Two lift motors hang on a boom under each foam wing of a drone. Ribs inside the wing, two to a boom, must carry the boom's bolt loads to the wing's carbon tubes.

Datum: x forward, z up from the floor.

- The boom's plate bears on the wing's underside at z 127.
- Bolts pass beside the rib at x 26 and -94. Pads under their heads press down at z 154 in front and z 141 at the rear.
- Tubes, both glued: 16 mm at x 8, z 138, and 10 mm at x -62, z 135.
- Between the pads, stay at least 3 mm below the wing's upper surface, which lies at about z 155 at x 8 and 148 at x -62.
- Motor leads with plugs up to 8.2 mm thick pass between the tubes.
- Worst load on one rib: 57 N up at the front bolt with 42 N down at the rear one.
- 1,200 a year.

With 57 N up in front and 42 N down behind, the main tube takes (57 x 88 + 42 x 32) / 70 = 91 N, and the rear one 91 - 15 = 76 N. In 3 mm plywood the thinner rear tube sets the bearing pressure, 76 / (10 x 3) = 2.5 MPa. Laser cutting gives the profile with no tooling.

The rib is 134 mm long and as tall as the space between plate and pads. Its foot stands on the plate, and a 14 mm land under the front pad, with a slightly longer one at the rear, supports the pad above it. Push and pull therefore both go through wood, and the foam isn't crushed.

The tube holes are 16.1 and 10.1 mm, for glue. Between them a window of 42 x 11 mm with 4 mm corners passes the leads and their plugs. It leaves 9 mm of wood to the main hole, 6 mm to the rear one, 4.5 mm below and about 4 mm above its rear end. Between the lands the top edge dips under the skin.

The part in CadQuery (millimetres):

```python
"""Boom rib. Ties a boom's bolts to both spars. Drawn lying flat: x is forward, y is the height from the floor, and the thickness runs along z."""

import cadquery as cq

GLUE = 0.1
PLY = 3
WING_Z = 127  # underside
MAIN, REAR = (8, 16), (-62, 10)  # x and d of each spar, a tube in the wing
LID_T = 3
LID_Z = WING_Z + LID_T
BOLT_X = (26, -94)
PAD_Z = (154, 141)
RIB_LAND = 14
RIB_WINDOW = (42, 11)
RIB_WINDOW_AT = (-30, 137)
RIB_CROWN = [(19, 151.5), (-6, 150.5), (-50, 146), (-66, 143.5)]


def about(middle, size):
    return middle - size / 2, middle + size / 2


def spar_z(d):
    return LID_Z + d / 2


def boom_rib_outline(grow=0):
    """(x, z): it stands on the boom's plate, with a land under each pad."""
    (front_from, front), (rear, rear_to) = (about(x, RIB_LAND + 2 * grow) for x in BOLT_X)
    crown = [(min(x, front_from), z + grow) for x, z in RIB_CROWN]
    return [(rear, WING_Z - grow), (front, WING_Z - grow), (front, PAD_Z[0] + grow), (front_from, PAD_Z[0] + grow), *crown, (rear_to + 4, PAD_Z[1] + grow), (rear, PAD_Z[1] + grow)]


rib = cq.Workplane("XY").polyline(boom_rib_outline()).close().extrude(PLY)
for x, d in (MAIN, REAR):
    rib = rib.cut(cq.Workplane("XY").moveTo(x, spar_z(d)).circle((d + GLUE) / 2).extrude(PLY))

# leads and their plugs
window = cq.Workplane("XY").moveTo(*RIB_WINDOW_AT).rect(*RIB_WINDOW).extrude(PLY).edges("|Z").fillet(4)

result = rib.cut(window)
```
